- Silver trim ring on the right ear of a toy robot's helmet, with a fin that sweeps up and back. 200,000 a year.
- Datum: the ear's axis; the floor of a recess in the helmet is 0, outward is positive.
- The recess is 38.3 mm across, with a tail for the fin. The tail runs out about 28 mm behind and 23 above the axis, where the helmet curves below the recess floor; beyond that nothing lies under the fin.
- A key stands on its floor: 2.4 mm wide, 2.5 high, from 14.5 to 17.3 mm below the axis.
- A separate dome, 26.8 mm across, sits in the ring with its rim at 8.2 mm. Its 4.4 mm centre post reaches the recess floor and is screwed from inside the helmet.
- The dome has two lugs, 2 mm wide, at radius 9.6 to 12.2, reaching 1.4 mm below its rim on a line that rises 45 degrees to the rear. They must not turn.
- A child may pull the ring outward with 90 N.

The dome's screw can hold both pieces, so the ring needs none of its own. An inner ledge 1.4 mm thick lies under the dome's rim, which holds it in. The dome's post and rim land together, so the ledge may keep a little play. A straight pull of 90 N shears it over about 118 mm², less than 1 MPa.

But a child pulls at the fin, whose tip stands free. 90 N at 18 mm from the ring makes 1.6 N m. The ring's 1.4 mm wall meets the fin over 18 mm; if it bore that alone it would see some 275 MPa, and ABS breaks in bending near 70. The ring's curve helps, but can't be trusted with the rest. So the back of the fin's root is fixed to the recess floor with ABS solvent cement, over at least 150 mm², and is pressed down until the cement grips. The joint then sees about 5 MPa at its edge, and the play is gone too.

Ring and fin are one moulding in silver-coloured ABS, which needs no paint. The ring is 38 mm across, stands 9.9 mm high and is hollow behind, with a 1.4 mm side wall. Its face is up to 3.1 mm thick beside the dome and may show a slight sink mark.

Two short ribs inside straddle the helmet's key with about 0.15 mm on each side and fix the fin's angle. Two notches in the ledge, 2.2 mm wide, take the dome's lugs and stop it from turning.

The fin is about 4 to 5.6 mm thick where it leaves the ring. Its outer face leans in by 8 degrees toward the rear. The helmet falls away faster, so that the tip stands about 12 mm clear of it. A window sunk into the fin from the front leaves a floor of 1.2 mm. A small window would leave a solid border, up to about 5 mm each way, and beside walls of 1.4 mm that cools slowly and sinks visibly. So the window is wide: its border is a wall of about 2 mm, and toward the ring it ends at the ring's own wall. The fin's back stays flat, as the cement needs 150 of the 190 mm² or so that lie on the recess floor. Where the fin leaves that floor, the 90 N bends it with about 0.7 N m, and the thin border sees some 60 MPa. That is close to the 70 at which ABS breaks, so the first cemented mouldings must be pulled at the fin with 90 N. This must be done on the helmet, as its floor, 1.5 mm thick, carries the joint.

CAD program (FreeCAD, mm):

```python
"""Right ear ring, drawn as the left one and mirrored.

Coordinates are the whole robot's: the ear's axis is at y = 3, z = 107.3 and the recess floor at x = -36.7.
Outward is -x, the rear is +y and up is +z.
"""

import math
import FreeCAD as App
import Part
from FreeCAD import Vector

THIN = 1.4
RIB = 1.2
DRAFT = 0.7
PLAY = 0.15  # a side, between mouldings that slip together
EAR_Y, EAR_Z, EAR_R, EAR_SEAT, EAR_FACE = 3, 107.3, 19, 36.7, 46.6
DOME_R = 13.4
DOME_SEAT = 44.9
DOME_GROOVE = (16.5, 3.8, 0.6, 45)  # length, width, depth, angle
DOME_LUG_W, DOME_LUG_R = 2, (9.6, 12.2)  # two lugs in the ring's notches keep it from turning
FIN = [(8.5, 122.5), (28.5, 138.7, 1), (37.5, 132.5, 1.5), (29, 116), (17, 108)]  # y, z; the flat back of its root is cemented to the recess floor
FIN_SLOT = [(10.5, 121.5), (28.6, 136.2), (34.9, 131.8), (27.5, 117.4), (19.1, 111.8)]  # leaves a border of 2; the ring's wall closes it
FIN_FACE, FIN_LEAN = 42.6, 8  # outer face at the root, and its toe-in
EAR_KEY = 2.4


# local x runs along y, local y along z and the normal along x
YZ = App.Placement(Vector(0, 0, 0), App.Rotation(Vector(1, 1, 1), 120))
EAR = App.Placement(Vector(0, EAR_Y, EAR_Z), YZ.Rotation)


def polygon(corners, height=0, inset=0):
    """A polygon; a third number rounds that corner. Only a convex one can be inset."""
    points = [Vector(c[0], c[1], height) for c in corners]
    runs = []
    for i, corner in enumerate(corners):
        p = points[i]
        u = (points[i - 1] - p).normalize()
        v = (points[(i + 1) % len(points)] - p).normalize()
        sine = u.cross(v).Length
        p = p + (u + v) * (inset / sine)
        if len(corner) > 2:
            r = corner[2] - inset
            t = r * (1 + u.dot(v)) / sine
            centre = p + (u + v) * (r / sine)
            middle = centre - (u + v).normalize() * r
            runs.append((p + u * t, middle, p + v * t))
        else:
            runs.append((p,))
    edges = []
    for run, following in zip(runs, runs[1:] + runs[:1]):
        if len(run) == 3:
            edges.append(Part.Arc(*run).toShape())
        edges.append(Part.LineSegment(run[-1], following[0]).toShape())
    return Part.Wire(edges)


def rect(x0, x1, y0, y1):
    return [(x0, y0), (x1, y0), (x1, y1), (x0, y1)]


def prism(plane, corners, start, end, draft=DRAFT):
    """The polygon, laid on the plane at height start and drawn to end; it narrows toward end."""
    inset = abs(end - start) * math.tan(math.radians(draft))
    solid = Part.makeLoft([polygon(corners, start), polygon(corners, end, inset)], True, True)
    return solid.transformed(plane.toMatrix())


def turned(plane, corners, angle=360):
    """A profile of radius and height, revolved about the plane's normal."""
    face = Part.Face(polygon(corners).rotated(Vector(0, 0, 0), Vector(1, 0, 0), 90))
    return face.revolve(Vector(0, 0, 0), Vector(0, 0, 1), angle).transformed(plane.toMatrix())


def dome_notches():
    reach, half = DOME_LUG_R[1] + PLAY, DOME_LUG_W / 2 + 0.1
    bar = Part.makeBox(2 * reach, 2 * half, THIN, Vector(-reach, -half, DOME_SEAT - THIN))
    return bar.rotated(Vector(0, 0, 0), Vector(0, 0, 1), DOME_GROOVE[3]).transformed(EAR.toMatrix())


def make_left_ear_ring():
    slope = App.Placement(Vector(FIN_FACE, FIN[0][0], 0), App.Rotation(Vector(0, 0, 1), FIN_LEAN))
    fin = prism(YZ, FIN, EAR_SEAT, EAR_FACE, 2)
    fin = fin.cut(Part.makeBox(20, 60, 200, Vector(0, -20, 0)).transformed(slope.toMatrix()))
    fin = fin.cut(prism(YZ, FIN_SLOT, EAR_FACE, EAR_SEAT + RIB, 1))
    bore = Part.makeCylinder(EAR_R - THIN / 2, EAR_FACE - EAR_SEAT + 1, Vector(0, 0, EAR_SEAT - 1))
    fin = fin.cut(bore.transformed(EAR.toMatrix()))

    ring = turned(EAR, [(EAR_R, EAR_SEAT), (EAR_R - 0.2, EAR_FACE - 1.2, 1.2), (DOME_R + 0.25, EAR_FACE), (DOME_R + PLAY, DOME_SEAT), (DOME_R - 2.5, DOME_SEAT),
                        (DOME_R - 2.5, DOME_SEAT - THIN), (EAR_R - THIN - 0.2, DOME_SEAT - THIN), (EAR_R - THIN, EAR_SEAT)])
    ring = ring.fuse(fin).removeSplitter()
    for s in (-1, 1):  # fork on the shell's key
        y0, y1 = sorted((s * (EAR_KEY / 2 + 0.05), s * (EAR_KEY / 2 + 0.15 + RIB)))
        ring = ring.fuse(prism(EAR, rect(y0, y1, 0.9 - EAR_R, 3.2 - EAR_R), DOME_SEAT - 1, EAR_SEAT + 0.5))
    return ring.cut(dome_notches()).removeSplitter()


part = make_left_ear_ring()

result = part.mirror(Vector(0, 0, 0), Vector(1, 0, 0))
Part.show(result)
```
